- Clamps two glass filters in front of a weld camera and limits the light that reaches it.
- Datum: the lower end face of the sleeve that holds the filters.
- The sleeve has an M27×1 internal thread, 5.5 mm deep. The filters are Ø25 and their near face lies 4 mm in.
- Nothing may stand out of the sleeve, which slides inside a tube.
- The camera's sensor lies 68 mm behind the datum. For enough depth of focus the light cone should be between f/8 and f/11.
- It is fitted from the open end and must come out again when a filter is changed.
- The only load is the clamping of the glass; 300 a year.

One ring does both jobs. It is 4 mm thick, so it touches the glass just as its outer face comes level with the sleeve.

The opening sets the light cone: 68 / 8 = f/8.5, so an 8 mm hole lies inside the range, toward the bright end. The rest of the disc is solid and blocks what passes outside it.

The rim is threaded M27×1 over the full thickness, with 0.7 mm chamfers to start it. Two 2 mm holes on an 18 mm circle take a pin spanner from the open side. They are 2.5 mm deep and blind, so no light leaks through them.

It is turned from 6061 bar in two chuckings, and the spanner holes are drilled on the mill. The part is finished black, since it faces the weld.

The model, in OpenSCAD:

```openscad
// Aperture ring. z = 0 is the face that meets the glass, 4 mm inside the sleeve's lower end face; z points out of the sleeve, so z = 4 is level with that end.

$fn = 96;

FILTER_THREAD = 27;
FILTER_RING = 4;
APERTURE = 8;
CHAMFER = 0.7;
HOLE = 2;
HOLE_DEPTH = 2.5;
HOLE_CIRCLE = 18;
eps = 0.01;

// M27 x 1; it clamps the camera's filters, and stops the light down
module ring() {
    difference() {
        rotate_extrude()
            polygon([
                [APERTURE / 2, 0],
                [FILTER_THREAD / 2 - CHAMFER, 0],
                [FILTER_THREAD / 2, CHAMFER],
                [FILTER_THREAD / 2, FILTER_RING - CHAMFER],
                [FILTER_THREAD / 2 - CHAMFER, FILTER_RING],
                [APERTURE / 2, FILTER_RING]
            ]);
        for (a = [0, 180])
            rotate([0, 0, a])
                translate([HOLE_CIRCLE / 2, 0, FILTER_RING - HOLE_DEPTH])
                    cylinder(d = HOLE, h = HOLE_DEPTH + eps);
    }
}

ring();
```
